A toy robot's hand faces forward, but the studs at the end of its forearm face up, so something has to turn the corner. Take the outer stud on the forearm's top as the datum. It is 4.85 mm across and 1.8 mm high, and the only one to hold on to, as 8 mm further inward lies the plain end of a beam, and the stud 8 mm behind is covered by another plate, whose front face is 4.1 mm behind the datum. The forearm's front face is 3.9 mm ahead of the stud, and its underside 12.8 mm below the top. The hand is a plate of 2 × 2 studs' size at 8 mm pitch, centred between stud and beam, and pushes on from the front. With its fingers it weighs under 10 g. Children press everything together. Two a robot, 100,000 a year.

The piece is an angle: a plate on top of the forearm and a flange that hangs down in front of it with four studs for the hand.

The plate is one stud deep and two wide, 3.2 mm high, and hollow below with 4.83 mm seats. One seat takes the forearm's stud. The other lies over the beam's end and stays empty, so a single stud holds the hand. That is enough for 10 g, but a rough pull will take the hand off, and it goes back on.

The flange starts 4.0 mm ahead of the stud, 0.1 mm clear of the forearm, and ends 12.6 mm below the plate, just short of the underside. Resting against the forearm, it keeps the hand from tipping down. It is 1.6 mm thick at the top, and its back face has 0.75° of draft so that the core pulls out downward.

It is moulded in ABS. One slide forms the flange's studded front, which the main halves can't reach.

The model, in FreeCAD:

```python
"""Bracket. A plate of two studs along y, with a hanging flange of four studs toward +x, which is forward.
The origin is on the forearm's top, midway between its stud and the beam: the stud is 4 mm outward along y, toward +y on one arm and -y on the other."""

import math
import FreeCAD as App
import Part
from FreeCAD import Vector

PITCH = 8
GAP = 0.2  # between neighbours
DRAFT = 0.6
LEAN = math.tan(math.radians(DRAFT))
LEAD_IN = 0.3
PLATE_H = 3.2
STUD_D, STUD_H = 4.85, 1.8
SEAT_D, SEAT_H = 4.83, 1.9  # the room that grips a stud
BRACKET_T = 1.6


def stud():
    knob = Part.makeCylinder(STUD_D / 2, STUD_H)
    top = [e for e in knob.Edges if e.CenterOfMass.z > STUD_H - 0.01]
    return knob.makeChamfer(LEAD_IN, top)


def underside():
    """The hollow under a brick, less the peg that grips the studs against its walls."""
    long, wide = SEAT_D, PITCH + SEAT_D
    hollow = Part.makeBox(long, wide, SEAT_H, Vector(-long / 2, -wide / 2, 0))
    return hollow.cut(Part.makeCylinder((PITCH - SEAT_D) / 2, SEAT_H))


def outline(z):
    x = (PITCH - GAP) / 2 - z * LEAN
    y = (2 * PITCH - GAP) / 2 - z * LEAN
    return Part.makePolygon([Vector(-x, -y, z), Vector(x, -y, z), Vector(x, y, z), Vector(-x, y, z), Vector(-x, -y, z)])


plate = Part.makeLoft([outline(0), outline(PLATE_H)], True, True)

face, drop = PITCH / 2 + BRACKET_T, 2 * PITCH - GAP
profile = [
    (SEAT_D / 2, 0),
    (PITCH / 2, 0),
    (PITCH / 2 + drop * LEAN, PLATE_H - drop),
    (face, PLATE_H - drop),
    (face, PLATE_H),
    (SEAT_D / 2, PLATE_H),
    (SEAT_D / 2, 0),
]
wire = Part.makePolygon([Vector(x, -drop / 2, z) for x, z in profile])
flange = Part.Face(wire).extrude(Vector(0, drop, 0))

part = plate.fuse(flange).removeSplitter().cut(underside())

knob = stud()
forward = knob.rotated(Vector(0, 0, 0), Vector(0, 1, 0), 90)
studs = []
for y in (-PITCH / 2, PITCH / 2):
    studs.append(knob.translated(Vector(0, y, PLATE_H)))
    for z in (-PITCH / 2, PITCH / 2):
        studs.append(forward.translated(Vector(face, y, PLATE_H - PITCH + z)))

result = part.multiFuse(studs).removeSplitter()
Part.show(result)
```
